- Bridges two frame rails above a sprung drive wheel, and holds the upper ends of two guide rods and their springs.
- Datum: underside, midway between the rods; y points outward. Rods at x = ±82, y = 0.
- Rails: top faces at z = 0, from |x| = 110 outward, y = 1 to 21. M6 threads at x = ±120 and ±142, y = 11.
- Posts rise past the plate at |x| = 110 to 130, y = -19 to 1.
- Each rod ends in a steel cap with a nose 42.2 mm in diameter and 4 mm long, under a 45 mm shoulder. The spring below is 42 mm across.
- The raised tyre fills y above 22 for |x| under 38.
- Deck parts hang down to z = 9.5 over the inner screws; brackets start at |x| = 158.
- Worst load: 530 N upward at each rod.
- 120 a year.

It is a flat bridge with an odd outline, so I laser-cut it from 6 mm S235, to which the steel caps can be welded.

Each 42.5 mm hole takes a cap's nose. The nose is 4 mm long in a 6 mm plate, so 2 mm of hole is left below it, and that centres the spring. The ends step in to y = 3 and pass the posts by 2 mm. Between the rods the outer edge draws back to y = 16, 6 mm clear of the raised tyre; at the full 26 mm it would be hit. The screws are countersunk, because an ordinary cap head would reach the deck parts.

An 84 x 14 mm slot leaves two strips of 14 mm in the middle; the welded caps bridge their own holes. The moment is 530 N x 38 mm = 20 N m on 28 x 6² / 6 = 168 mm³, or 120 MPa, about half of yield.

The part in FreeCAD (millimetres):

```python
"""Top plate. Origin: on the underside, between the rods; +y points outward."""

import FreeCAD as App
import Part
from FreeCAD import Vector

CLEAR = {2: 2.4, 3: 3.4, 4: 4.5, 5: 5.5, 6: 6.6}  # clearance holes, ISO 273 medium
POST = 20
POST_Y = 190
RAIL_Y = POST_Y + POST
ROD_X, ROD_Y, ROD_D = 82, 199, 16
SPRING_D = 42
TOP_PLATE_T, TOP_PLATE_SCREWS, TOP_PLATE_SINK_D = 6, (120, 142), 13.44  # ISO 10642 heads lie flush under the deck's lugs
CAP_D = 45
CAP_SEAT = SPRING_D + 0.5
TOP_PLATE_HOLES = [(way * x, RAIL_Y - ROD_Y) for way in (-1, 1) for x in TOP_PLATE_SCREWS]

rail, seat = RAIL_Y - ROD_Y, CAP_D / 2 + 3.5
end, shoulder = TOP_PLATE_SCREWS[1] + 12, ROD_X + seat
half = [(shoulder, -seat), (shoulder, rail - 8), (end, rail - 8), (end, seat), (ROD_X - seat, seat), (ROD_X - seat - 10, ROD_D)]
outline = [Vector(x, y, 0) for x, y in half + [(-x, y) for x, y in reversed(half)]]
plate = Part.Face(Part.makePolygon(outline + outline[:1])).extrude(Vector(0, 0, TOP_PLATE_T))

# upright edges: the two corners at the low side are rounder than the rest
upright = [e for e in plate.Edges if abs(e.CenterOfMass.z - TOP_PLATE_T / 2) < 0.01]
plate = plate.makeFillet(3, [e for e in upright if e.CenterOfMass.y > -seat + 0.01])
upright = [e for e in plate.Edges if abs(e.CenterOfMass.z - TOP_PLATE_T / 2) < 0.01]
plate = plate.makeFillet(15, [e for e in upright if e.CenterOfMass.y < -seat + 0.01])

# slot between the rods
slot_y, slot_r = (ROD_D - seat) / 2, 14 / 2
slot_x = 84 / 2 - slot_r
a, b = Vector(-slot_x, slot_y - slot_r, 0), Vector(slot_x, slot_y - slot_r, 0)
c, d = Vector(slot_x, slot_y + slot_r, 0), Vector(-slot_x, slot_y + slot_r, 0)
slot = Part.Wire([
    Part.LineSegment(a, b).toShape(),
    Part.Arc(b, Vector(slot_x + slot_r, slot_y, 0), c).toShape(),
    Part.LineSegment(c, d).toShape(),
    Part.Arc(d, Vector(-slot_x - slot_r, slot_y, 0), a).toShape(),
])
plate = plate.cut(Part.Face(slot).extrude(Vector(0, 0, TOP_PLATE_T)))

# cap seats
for x in (-ROD_X, ROD_X):
    plate = plate.cut(Part.makeCylinder(CAP_SEAT / 2, TOP_PLATE_T, Vector(x, 0, 0)))

# countersunk screw holes, 90 degrees
hole_r, sink_r = CLEAR[6] / 2, TOP_PLATE_SINK_D / 2
sink = sink_r - hole_r
for x, y in TOP_PLATE_HOLES:
    plate = plate.cut(Part.makeCylinder(hole_r, TOP_PLATE_T, Vector(x, y, 0)))
    plate = plate.cut(Part.makeCone(hole_r, sink_r, sink, Vector(x, y, TOP_PLATE_T - sink)))

result = plate
Part.show(result)
```
